Two screw rotors are kept from touching by a pair of gears, and this is the one on the female shaft. Its mate has 30 left-hand teeth, normal module 1.5, 20° pressure angle, 28.07° helix, on an axis 68 mm away, and turns 5/3 as fast. The fitter must be able to turn your wheel on its shaft by any small angle until the lobes' gaps are even, and then lock it for good.

From the shim behind the wheel, forward: the teeth are to lie at 9 to 23 mm. The shaft tapers 1:10, is 19.92 mm in diameter at the shim and narrows forward to its end at 22 mm. There an M8 screw and a 23 mm washer pull the wheel on.

Allow for 40 N·m at 13,700 rpm, in splash oil. The mate gives 0.06 mm of backlash, and 0.12 is wanted. 4,000 a year.

Free setting rules out a key, so the wheel holds by its taper alone. The bore is 19.90 mm at the hub's face, 0.02 less than the shaft, and narrows 1:10 with it. The screw draws the wheel the last 0.2 mm up to the shim. That gives about 60 MPa in the joint, and 0.12 x 60 x π x 19² x 22/2 = 90 N·m of grip, over twice the load. Those last 0.2 mm also shift the slanted teeth by 0.2 x tan 28.07° = 0.11 mm round the pitch circle, nearly the whole backlash. So the fitter must set the wheel off by as much beforehand, and check the lobes' gaps again once the screw is tight.

The ratio asks for 50 teeth, right-handed, on a pitch radius of 42.5 mm. They are 14 mm wide and thinned by 0.06 mm for backlash. A hub 33 mm across and 9 long sets them in the mate's plane and lengthens the taper. The front face stands 1 mm past the shaft's end, so the washer can always pull.

It is turned and hobbed from 16MnCr5, case-hardened, and ground in the bore and on the hub's face. The flanks want grinding too, as their errors go straight into the rotors' timing.

The model, in FreeCAD:

```python
"""Timing wheel.

z runs forward from the teeth's rear face, which lies 9 mm forward of the shim.
The names in _X, and the x of timing_radius, run rearward along the shaft, with the shim's front face at -15.5.
"""

import math
import FreeCAD as App
import Part
from FreeCAD import Vector


def polar(r, angle):
    return Vector(r * math.cos(math.radians(angle)), r * math.sin(math.radians(angle)), 0)


CENTRES = 68
MODULE, PINION_TEETH, WHEEL_TEETH, BACKLASH = 1.5, 30, 50, 0.06  # the flanks want grinding to ISO 1328 grade 5; here they are hobbed and hardened only
HELIX = math.degrees(math.acos(MODULE * (PINION_TEETH + WHEEL_TEETH) / 2 / CENTRES))
HUB_D = 33
HUB_L = 9
WHEEL_W = 14
TAPER = 1 / 10
TIMING_BORE = 19.9
SEAT_X = -1
ROTOR_BEARING = (20, 47, 14)
SHIM_T = 0.5  # DIN 988, picked at assembly to set the wheel's grip on its taper
SHIM_X = SEAT_X - ROTOR_BEARING[2]
GEAR_X = SHIM_X - SHIM_T - HUB_L


def timing_radius(x):
    """Of the timing wheel's bore."""
    return (TIMING_BORE + TAPER * (x - GEAR_X - HUB_L)) / 2


def pitch_radius(teeth):
    return CENTRES * teeth / (PINION_TEETH + WHEEL_TEETH)


def gear_twist(teeth, helix, length):
    return math.degrees(length * math.tan(math.radians(helix)) / pitch_radius(teeth))


teeth = WHEEL_TEETH
helix = HELIX
width = WHEEL_W

pitch, pressure = pitch_radius(teeth), math.atan(math.tan(math.radians(20)) / math.cos(math.radians(helix)))
base, root, tip = pitch * math.cos(pressure), pitch - 1.25 * MODULE, pitch + MODULE


def involute(r):
    a = math.acos(min(base / r, 1))
    return math.tan(a) - a


def half(r):
    return math.degrees(math.pi / 2 / teeth - BACKLASH / 2 / pitch + involute(pitch) - involute(r))


def flank(side, radii, turn):
    return [polar(r, turn + side * half(r)) for r in radii]


edges = []
for k in range(teeth):
    turn = k * 360 / teeth
    rise, fall = flank(-1, (root, pitch, tip), turn), flank(1, (tip, pitch, root), turn)
    following = polar(root, (k + 1) * 360 / teeth - half(root))
    edges += [
        Part.Arc(*rise).toShape(),
        Part.LineSegment(rise[-1], fall[0]).toShape(),
        Part.Arc(*fall).toShape(),
        Part.LineSegment(fall[-1], following).toShape(),
    ]
section = Part.Wire(edges)

lead = 360 / gear_twist(teeth, helix, width) * width
toothed = Part.makeHelix(lead, width, pitch).makePipeShell([section], True, True)

hub = Part.makeCylinder(HUB_D / 2, HUB_L, Vector(0, 0, -HUB_L))

bore_top = width + 1  # runs out past the front face
bore = Part.makeCone(
    timing_radius(GEAR_X + HUB_L),
    timing_radius(GEAR_X - bore_top),
    HUB_L + bore_top,
    Vector(0, 0, -HUB_L),
)

gear = toothed.fuse(hub).cut(bore)

result = gear
Part.show(result)
```
